A 0.61 kg servo rotor that runs to 6000 rpm must be balanced to G2.5 in two planes, and one of these at each end of its core gives the place to do it, 80,000 a year. It sits on a 22.04 mm shaft seat against the core, where five buttons 2 mm wide and 0.25 high stand on a 14.5 mm radius, 72 degrees apart; a shaft collar stops the front one 2 mm from the core. Magnets lying 17.1 to 20.6 mm from the axis are bonded against the front one, the finished rotor must pass a 42.6 mm bore, and each plane has to correct up to 5 g mm.

Steel here would lead flux from one magnet's end to the next, so the ring is aluminium. It is flat and simple, so it is blanked from 2 mm 5052 sheet, the thickness that fills the space up to the collar.

I correct by adding putty, since drilling would cut into thin sections. Five slots, 14 x 4 mm overall, lie on a 15 mm radius. One holds 105 mm³, so a putty of 3.2 g/cm³ gives the 5 g mm from a single pocket. G2.5 at 6000 rpm allows 2.4 g mm in all. The slots stand at 72 degrees, so the core's buttons fall inside them and the ring lies flat.

The outside is 40 mm: it covers most of the magnets' ends and clears the bore by 1.3 mm all round. The 22 mm hole is sized after blanking for a press fit. Spokes of 5.5 mm remain between the slots.

CAD program (CadQuery, mm):

```python
"""Balance ring."""

import cadquery as cq

CORE_BORE = 22
ROTOR_LOCKS = 5
BALANCE_D, BALANCE_T, POCKET_AT, POCKET_L, POCKET_W = 40, 2, 15, 10, 4  # putty in the pockets takes out 5 g mm a ring; G2.5 leaves 2.4 in all

ring = cq.Workplane("XY").circle(BALANCE_D / 2).circle(CORE_BORE / 2).extrude(BALANCE_T)

# pockets for the balancing putty; they clear the core's buttons too
pockets = (
    cq.Workplane("XY")
    .polarArray(POCKET_AT, 0, 360, ROTOR_LOCKS)
    .slot2D(POCKET_L + POCKET_W, POCKET_W, 90)
    .extrude(BALANCE_T)
)

result = ring.cut(pockets)
```
